This part hangs under a delivery robot's floor plate, holds an 8 kg, 236×176×150 mm battery and power electronics, and carries the suspension in rain and splash; 200 a year. In mm from the centre of its underside (y backward), the floor bolts on at z 165, x ±150, y ±60 and ±245 (M5); two 24 mm shafts cross at y ±102, z 28, in collars that bear at x ±135 on M5 screws 19 either side and 52 above; 16 mm motor sockets sit at y ±256, z 121; end covers, 325 wide inside and with their rims at y ±275, bear at y ±303, screwed at x ±90, z 41 and 81 in front, 41 and 128 behind. Leads from the front cover's sensors come in at x ±110, z 103 and at x 0, z 67. Driver boards need 62×102 hole patterns at x ±88, y ±207, the power board 92×122 at y -208, switchgear M4 threads at x ±33, y 140, 200 and 256; bumps load each collar with up to 630 N.

Everything here mounts on a floor or on upright walls, so one folded tray does the job without welds. It is 3 mm 5052, which folds at a radius of one thickness, cut by laser so that all the hole patterns come from one set-up, then powder coated against splash.

The side walls turn outward at the top into flanges that reach x ±161. The floor's screws enter pressed-in M5 nuts there, outside the battery's space. The end walls widen to x ±160 above the bottom bend. The corners stay open by about 7 mm, which spares a weld; the end covers must close them.

The shaft holes are 25 mm, so a 24 mm shaft bears in its collars and never on the thin edge of the sheet. Boards stand on pressed-in standoffs and the switchgear on M4 nuts, so the bottom needs no loose nuts. Slots in the front wall pass leads, and two 12 mm holes in the bottom take drain plugs.

The model, in build123d:

```python
"""Chassis tub. The solid's z = 0 is its underside; the heights named below are from the ground, TUB_Z lower."""

import math
from collections import namedtuple
from build123d import *

SHEET = 3.04
FLOOR_Z = 269
COVER_RIM = 275
SONAR_Z = 207
DOCK_Z = 171
TUB_HALF, TUB_END, TUB_Z, TUB_WING, TUB_WING_TOP, HAT_HALF = 135, 303, 104, 160, 258, 161
COVER_SCREWS = [(x, z) for x in (-90, 90) for z in (145, 232)]
HAT_SCREWS = [(x, y) for x in (-150, 150) for y in (-245, -60, 60, 245)]
Hatch = namedtuple("Hatch", "y length rows")  # in the floor: middle, length, and its rows of screws
BAY_HATCH = Hatch(-208, 150, (-55, 40))
TUB_DRAINS = [(100, -128), (-100, 128)]
PLUG_HOLE = 12
PIVOT_Y = 102
PIVOT_Z = 132
SHAFT_D = 24
COLLAR_SCREWS = [(-19, 0), (19, 0), (0, 52)]
SOCKET_AT = (256, 225)
SOCKET_D = 16
DRIVER_HOLES = (102, 62)
DRIVER_AT = (88, 207)
POWER_HOLES = (122, 92)
POWER_Y = BAY_HATCH.y
BUSBAR_Y, CONTACTOR_Y, FUSE_Y, FOOT_PITCH = 140, 200, 256, 66
UP = (0, 0, 1)


def grid(pitch):
    return [(i * pitch[0] / 2, j * pitch[1] / 2) for i in (-1, 1) for j in (-1, 1)]


def outline(corners, plane=Plane.XY):
    """A polygon; a third number rounds that corner."""
    with BuildSketch() as shape:
        with BuildLine():
            Polyline([c[:2] for c in corners], close=True)
        make_face()
        for c in corners:
            if len(c) > 2:
                fillet(shape.vertices().sort_by_distance((*c[:2], 0))[0], c[2])
    return plane * shape.sketch


def rounded(size, radius, at=(0, 0), plane=Plane.XY, grow=0):
    """A rectangle with round corners; with a radius of half its width, a slot or a circle."""
    w, h, r = size[0] + 2 * grow, size[1] + 2 * grow, radius + grow
    with BuildSketch(plane) as shape:
        with Locations(at):
            if w == h == 2 * r:
                Circle(r)
            elif min(w, h) == 2 * r:
                SlotOverall(max(w, h), 2 * r, rotation=90 * (h > w))
            else:
                RectangleRounded(w, h, r)
    return shape.sketch


def disc(d, at=(0, 0), plane=Plane.XY, grow=0):
    return rounded((d, d), d / 2, at, plane, grow)


NOSE_BOSSES = [(x, min(z, 185)) for x, z in COVER_SCREWS]
Flange = namedtuple("Flange", "at out width angle sketch flanges radius", defaults=[(), None])
Blank = namedtuple("Blank", "sketch flanges thickness")


def bend_start(flange):
    return Pos(*flange.at) * Rot(0, 0, flange.out - 90)


def bend_axis_z(flange, thickness):
    """The inside radius is one thickness, unless the flange is rolled to a radius of its own."""
    radius = flange.radius or thickness
    return radius + thickness if flange.angle > 0 else -radius


def flange_place(flange, thickness):
    z = bend_axis_z(flange, thickness)
    return bend_start(flange) * Pos(0, 0, z) * Rot(flange.angle, 0, 0) * Pos(0, 0, -z)


def folded(blank):
    t = blank.thickness
    with BuildPart() as part:
        extrude(blank.sketch, amount=t, dir=(0, 0, 1))
        for flange in blank.flanges:
            edge = outline([(-flange.width / 2, 0), (flange.width / 2, 0), (flange.width / 2, t), (-flange.width / 2, t)], Plane.XZ).face()
            hinge = Axis((0, 0, bend_axis_z(flange, t)), (math.copysign(1, flange.angle), 0, 0))
            add([bend_start(flange) * Solid.revolve(edge, abs(flange.angle), hinge), flange_place(flange, t) * folded(Blank(flange.sketch, flange.flanges, t))])
    return part.part


def leaf(width, length, holes=(), radius=4):
    """A flange's sketch: round outer corners, holes as (x, y, diameter)."""
    with BuildSketch() as shape:
        add(outline([(-width / 2, 0), (width / 2, 0), (width / 2, length, radius), (-width / 2, length, radius)]) if radius else outline([(-width / 2, 0), (width / 2, 0), (width / 2, length), (-width / 2, length)]))
        for x, y, d in holes:
            add(disc(d, (x, y)), mode=Mode.SUBTRACT)
    return shape.sketch


def pierced(shape, *groups):
    """The sketch less its holes; a group is (diameter, places) or a sketch."""
    with BuildSketch() as sheet:
        add(shape)
        for group in groups:
            if isinstance(group, tuple):
                with Locations(list(group[1])):
                    Circle(group[0] / 2, mode=Mode.SUBTRACT)
            else:
                add(group, mode=Mode.SUBTRACT)
    return sheet.sketch


def shifted(points, by):
    return [(x + by[0], y + by[1]) for x, y in points]


BEND = 2 * SHEET  # what a square bend takes of each leg
STANDOFF_HOLE, CLINCH_HOLE = 4.2, {4: 5.4, 5: 6.4}
DRIVER_PLACES = [(sx * DRIVER_AT[0], sy * DRIVER_AT[1]) for sy in (-1, 1) for sx in (1, -1)]
DRIVER_POSTS = [p for at in DRIVER_PLACES for p in shifted(grid(DRIVER_HOLES[::-1]), at)]
POWER_POSTS = shifted(grid(POWER_HOLES[::-1]), (0, POWER_Y))
SWITCH_FEET = [(side * FOOT_PITCH / 2, y) for y in (BUSBAR_Y, CONTACTOR_Y, FUSE_Y) for side in (1, -1)]


def chassis_blank():
    """A tray with hat flanges, in the robot's x and y"""
    half, end, start = TUB_HALF - BEND, TUB_END - BEND, TUB_Z + BEND
    high, low, reach = FLOOR_Z - BEND - start, TUB_WING_TOP - start, COVER_RIM - 0.3
    length = end - 4
    bottom = pierced(outline([(-half, -length), (-half + 4, -length), (-half + 4, -end), (half - 4, -end), (half - 4, -length), (half, -length),
                              (half, length), (half - 4, length), (half - 4, end), (-half + 4, end), (-half + 4, length), (-half, length)]),
                     (STANDOFF_HOLE, DRIVER_POSTS + POWER_POSTS), (CLINCH_HOLE[4], SWITCH_FEET), (PLUG_HOLE, TUB_DRAINS))
    flanges = []
    for side in (1, -1):  # the sketch's x runs forward on the left wall, and back on the right
        def on_wall(points):
            return [(-side * y, z - start) for y, z in points]
        wall = outline([(-length, 0), (length, 0), (length, low - 6), (reach, low - 6), (reach, high), (-reach, high), (-reach, low - 6), (-length, low - 6)])
        holes = [(SHAFT_D + 1, on_wall([(-PIVOT_Y, PIVOT_Z), (PIVOT_Y, PIVOT_Z)])), (SOCKET_D + 0.2, on_wall([(way * SOCKET_AT[0], SOCKET_AT[1]) for way in (1, -1)])),
                 (5.5, on_wall([p for y in (-PIVOT_Y, PIVOT_Y) for p in shifted(COLLAR_SCREWS, (y, PIVOT_Z))]))]
        hat = leaf(2 * reach, HAT_HALF - TUB_HALF - SHEET, [(y, abs(x) - TUB_HALF - SHEET, CLINCH_HOLE[5]) for x, y in HAT_SCREWS if x > 0])
        flanges.append(Flange((side * half, 0), 90 - 90 * side, 2 * length, 90, pierced(wall, *holes), [Flange((0, high), 90, 2 * reach, -90, hat)]))
    for way, screws in ((-1, NOSE_BOSSES), (1, COVER_SCREWS)):
        wing = outline([(4 - half, 0), (half - 4, 0), (half - 4, 8), (TUB_WING, 8, 6), (TUB_WING, low, 10), (-TUB_WING, low, 10), (-TUB_WING, 8, 6), (4 - half, 8)])
        cable_ways = [rounded((34, 14), 7, (x, z - start)) for x, z in ((-110, SONAR_Z), (110, SONAR_Z), (0, DOCK_Z))] if way < 0 else []
        flanges.append(Flange((0, way * end), 90 * way, 2 * half - 8, 90, pierced(wing, (4, [(x, z - start) for x, z in screws]), *cable_ways)))
    return Blank(bottom, flanges, SHEET)


def upright(point, normal):
    """Its z looks that way and its y is up."""
    return Plane(point, x_dir=Vector(UP).cross(Vector(normal)), z_dir=normal).location


def on_wall(y, places, normal):
    return [upright((x, y, z), normal) for x, z in places]


blank = chassis_blank()

t = blank.thickness
with BuildPart() as part:
    extrude(blank.sketch, amount=t, dir=(0, 0, 1))
    for flange in blank.flanges:
        edge = outline([(-flange.width / 2, 0), (flange.width / 2, 0), (flange.width / 2, t), (-flange.width / 2, t)], Plane.XZ).face()
        hinge = Axis((0, 0, bend_axis_z(flange, t)), (math.copysign(1, flange.angle), 0, 0))
        add([bend_start(flange) * Solid.revolve(edge, abs(flange.angle), hinge), flange_place(flange, t) * folded(Blank(flange.sketch, flange.flanges, t))])

result = part.part
```
